Each half of a dredging auger is a steel tube with flights that slides onto a common shaft. This part passes the shaft's torque to the tube. Distances run outward from the tube's inner end.

- Tube: 60 mm outside, 50 mm inside, 109 mm long. Its far end is centred on the shaft by another part.
- Shaft: 24.98 mm, with an 8 × 7 × 56 mm key whose middle lies at 30 mm. The key stands 3 mm out of the shaft.
- A fixed gear cover lies 4 mm inboard of the tube's end and must not be touched.
- Torque: 200 N m if the auger jams on this half.
- The half must slide off for repair.
- Sludge and grit. 120 a year.

The key sets the length. The hub is 64 mm long and starts 2 mm outside the tube's end, so it covers the whole key and stays 2 mm clear of the gear cover. In a jam the key's flank bears 200,000 / 12.5 / (48 × 3) = 111 MPa, which S355 takes.

It is turned from bar, broached for the key and welded to the tube at the projecting end. That seam carries 8 kN round a 50 mm circle, about 51 N per millimetre. Only two lands fit the tube, 14 and 8 mm long and 49.7 mm across; between them the hub is turned down to 42 mm.

Welding would spoil a finished bore. The 25 mm bore is therefore reamed afterwards, in line with the part at the tube's other end, and the half still slides on its shaft.

CAD program (OpenSCAD, mm):

```openscad
// Auger hub. z runs outward along the shaft from the auger's middle; the tube's inner end lies at z = 79.

$fn = 96;

SHEET = 5;
CUT_PLAY = 0.3;  // of the hub's lands in the tube, on diameter
KEY_WIDTH = 8;  // DIN 6885, for a 25 shaft
KEY_DEPTH = 3.3;  // in hub
AUGER_TUBE = 60;
AUGER_Y = [79, 188];
AUGER_HUB_L = 64;

AUGER_HUB_Y = AUGER_Y[0] - 2;
PLUG_D = AUGER_TUBE - 2 * SHEET - CUT_PLAY;
WAIST_D = 42;
SHAFT_D = 25;
ENDS = 1;  // end chamfers
eps = 0.01;

// The half section, from the hub's inner end.
module half_section() {
    plug = PLUG_D / 2;
    waist = WAIST_D / 2;
    bore = SHAFT_D / 2;
    polygon([
        [plug - ENDS, 0],
        [plug, ENDS],
        [plug, 14],
        [waist, 14],
        [waist, AUGER_HUB_L - 8],
        [plug, AUGER_HUB_L - 8],
        [plug, AUGER_HUB_L - ENDS],
        [plug - ENDS, AUGER_HUB_L],
        [bore + ENDS, AUGER_HUB_L],
        [bore, AUGER_HUB_L - ENDS],
        [bore, ENDS],
        [bore + ENDS, 0]
    ]);
}

module key_slot() {
    translate([0, -KEY_WIDTH / 2, -eps])
        cube([SHAFT_D / 2 + KEY_DEPTH, KEY_WIDTH, AUGER_HUB_L + 2 * eps]);
}

module auger_hub() {
    translate([0, 0, AUGER_HUB_Y])
        difference() {
            rotate_extrude() half_section();
            key_slot();
        }
}

auger_hub();
```
